At the rear of a robot's base, this panel closes a cable box and carries its plugs. The box has a flat face at least 319 mm wide and 204 mm high, an opening of 260 by 148 mm and M6 threads at (±146, ±45) and (±70, ±88) from its middle, with a 1 mm gasket between. Outside sit two bulkhead sockets with flanges 43 mm wide: one with a body of 34 by 110 mm and M4 screws at ±16 by ±65 mm, the other 34 by 64 mm with screws at ±16 by ±41.5 mm. A battery box is held by M4 screws at (118, −30) and (14, 30), and its 11.4 mm lead bush enters at (66, −64). Inside, a circuit board of 100 by 110 mm stands on four M3 standoffs with 4.2 mm shanks at (66 ± 45, ±50). Dust and splashes reach the outside; 150 a year.

A flat plate does everything here, so I laser-cut it from 4 mm S235 and paint it. Four millimetres gives the M4 screws more than five turns of thread, so the sockets and battery box need no nuts inside the closed box. The outline is 312 by 194 mm, which covers the gasket and stays inside the box's face.

The sockets go side by side at x −92 and −30. Their flanges are then 19 mm apart, and the smaller body clears the board by about 29 mm. Their windows are 2 mm wider and longer than the bodies. The lead hole is 12 mm. The standoff holes and threads are drilled and tapped in a jig after cutting, because the standoffs are pressed in and need a truer hole than the laser leaves.

The model, in build123d:

```python
"""Connector panel."""

import math
from types import SimpleNamespace as Sizes
from build123d import *

FEATURES = []
WAYS = {sign + axis: Vector(*(float(sign + "1") * (axis == other) for other in "XYZ")) for axis in "XYZ" for sign in "+-"}
PITCH = {3: 0.5, 4: 0.7, 5: 0.8, 6: 1, 8: 1.25, 10: 1.5, 12: 1.75, 16: 2, 20: 2.5}
CLEARANCE = {3: 3.4, 4: 4.5, 5: 5.5, 6: 6.6, 8: 9, 10: 11, 12: 13.5, 16: 17.5, 20: 22}
POINT = math.tan(math.radians(20))  # of a 140 degree drill


def note(kind, **sizes):
    FEATURES.append(Sizes(kind=kind, **sizes))


def spot(side, level, u=0, v=0):
    return Vector({"X": (level, u, v), "Y": (u, level, v), "Z": (u, v, level)}[side[1]])


def facing(side, level, u=0, v=0, turn=0):
    """The place on a face, with z out of it."""
    return Plane(spot(side, level, u, v), x_dir=WAYS["+Y" if side[1] == "X" else "+X"], z_dir=WAYS[side]).location * Rot(0, 0, turn)


def pattern(link, side, level, points):
    return [link * facing(side, level, u, v) for u, v in points]


def polar(radius, angle, middle=(0, 0)):
    return middle[0] + radius * math.cos(math.radians(angle)), middle[1] + radius * math.sin(math.radians(angle))


def corners(u, v, middle=(0, 0)):
    return [(middle[0] + a * u, middle[1] + b * v) for a, b in ((1, -1), (1, 1), (-1, 1), (-1, -1))]


def oblong(u0, u1, v0, v1, r):
    return [(u1 - r, v0 + r, r), (u1 - r, v1 - r, r), (u0 + r, v1 - r, r), (u0 + r, v0 + r, r)]


def belt(outline):
    """For each circle, the angles about its centre at which the belt runs on and off."""
    leaves = [math.degrees(math.atan2(b[1] - a[1], b[0] - a[0]) - math.acos((a[2] - b[2]) / math.dist(a[:2], b[:2]))) for a, b in zip(outline, outline[1:] + outline[:1])]
    return [(on, on + (off - on) % math.copysign(360, r)) for (_, _, r), on, off in zip(outline, leaves[-1:] + leaves, leaves)]


def wire(side, level, outline):
    if len(outline) == 1:
        return Wire.make_circle(outline[0][2], Plane(facing("+" + side[1], level, *outline[0][:2])))
    arcs = [[spot(side, level, *polar(r, angle, (u, v))) for angle in (on, (on + off) / 2, off)] for (u, v, r), (on, off) in zip(outline, belt(outline))]
    edges = []
    for arc, following in zip(arcs, arcs[1:] + arcs[:1]):
        if (arc[0] - arc[1]).length > 1e-4:
            edges.append(Edge.make_three_point_arc(*arc))
        edges.append(Edge.make_line(arc[2], following[0]))
    return Wire(edges)


def spun(side, profile, at=(0, 0)):
    """A solid of revolution through (radius, level); a third number rounds that corner."""
    points = [spot(side, p[1], at[0] + p[0], at[1]) for p in profile]
    face = Face(Wire.make_polygon(points))
    for p, point in zip(profile, points):
        if p[2:]:
            face = face.fillet_2d(p[2], [face.vertices().sort_by_distance(point)[0]])
    return Solid.revolve(face, 360, Axis(spot(side, 0, *at), WAYS["+" + side[1]]))


def sunken(side, level, profile, points):
    """Takes out a round tool's shape, (radius, depth) from the mouth down, at each point."""
    tool = spun("+Z", [(0, -profile[0][1]), *((r, -depth) for r, depth in profile), *[(0, -profile[-1][1])] * bool(profile[-1][0])])
    add([place * tool for place in pattern(Pos(), side, level, points)], mode=Mode.SUBTRACT)


def drilled(what, side, level, d, depth, points, ream=False):
    sunken(side, level, [(d / 2, 0), (d / 2, depth), (0, depth + POINT * d / 2)], points)
    note("drill", what=what, side=side, level=level, d=d, depth=depth, points=points, ream=ream)


def tapped(what, side, level, m, depth, points, pitch=None, drill=0):
    pitch = pitch or PITCH[m]
    core, drill = round(m - pitch + 0.01, 1), drill or depth + 2 * pitch
    sunken(side, level, [(m / 2, 0), (m / 2, depth), (core / 2, depth), (core / 2, drill), *[(0, drill + POINT * core / 2)] * (core <= 25)], points)
    note("tap", what=what, side=side, level=level, m=m, pitch=pitch, d=core, thread=depth, depth=drill, points=points)


def allowance(thick, radius, angle):
    return math.radians(abs(angle)) * (radius + thick * k_factor(thick, radius))


def k_factor(thick, radius):
    return 0.38 if radius <= thick else 0.43 if radius <= 3 * thick else 0.5


def holes(d, points):
    return [[(u, v, d / 2)] for u, v in points]


def sheet(thick, outline, cutouts=(), bends=(), radius=None):
    """A blank on z = 0 and its bends (side, level of the bend's middle, angle), the outermost first: all beyond the line folds up."""
    radius = radius or thick
    flat = Face(wire("+Z", 0, outline), [wire("+Z", 0, cutout) for cutout in cutouts])
    part = Solid.extrude(flat, (0, 0, thick))
    for side, level, angle in bends:
        out, half = WAYS[side], allowance(thick, radius, angle) / 2
        begin, end = (Plane(spot(side, level) + out * step, z_dir=out) for step in (-half, half))
        axis = Axis(begin.origin + Vector(0, 0, thick + radius if angle > 0 else -radius), out.cross(WAYS["+Z"]) * math.copysign(1, angle))
        rest, flange = split(part, begin, Keep.BOTTOM, mode=Mode.PRIVATE), split(part, end, Keep.TOP, mode=Mode.PRIVATE)
        roots = [face for face in rest.faces().filter_by(begin) if abs((face.center() - begin.origin).dot(out)) < 1e-4]
        part = rest.fuse(*(Solid.revolve(root, abs(angle), axis) for root in roots), (Pos(out * -2 * half) * flange).rotate(axis, abs(angle)), tol=1e-4)
    add(part)
    note("sheet", thick=thick, outline=outline, cutouts=cutouts, bends=bends, radius=radius)


PANEL_T = 4
PANEL_SCREWS = corners(146, 45) + corners(70, 88)
PANEL_OUTLINE = oblong(-156, 156, -97, 97, 12)
MOTOR_SOCKET, ENCODER_SOCKET = Sizes(x=-92, holes=65, cut=56), Sizes(x=-30, holes=41.5, cut=33)
SOCKET_HOLES = 16
SOCKET_CUT = 18
SOCKET_SCREWS = [p for size in (MOTOR_SOCKET, ENCODER_SOCKET) for p in corners(SOCKET_HOLES, size.holes, (size.x, 0))]
BOARD_AT = (66, 0)
BOARD_HOLES = (45, 50)
BATTERY_AT, BATTERY_LEAD, LEAD_HOLE = (66, 0), (0, -64), 12


def battery_screws():
    return corners(52, 30, BATTERY_AT)[::2]


windows = [oblong(size.x - SOCKET_CUT, size.x + SOCKET_CUT, -size.cut, size.cut, 3) for size in (MOTOR_SOCKET, ENCODER_SOCKET)]
with BuildPart() as panel:
    sheet(PANEL_T, PANEL_OUTLINE, windows + holes(CLEARANCE[6], PANEL_SCREWS) + holes(LEAD_HOLE, [(BATTERY_AT[0] + BATTERY_LEAD[0], BATTERY_LEAD[1])]))
    drilled("standoffs", "+Z", PANEL_T, 4.2, PANEL_T + 1, corners(*BOARD_HOLES, BOARD_AT))
    tapped("sockets and battery box", "+Z", PANEL_T, 4, PANEL_T + 2, SOCKET_SCREWS + battery_screws())

result = panel.part
```
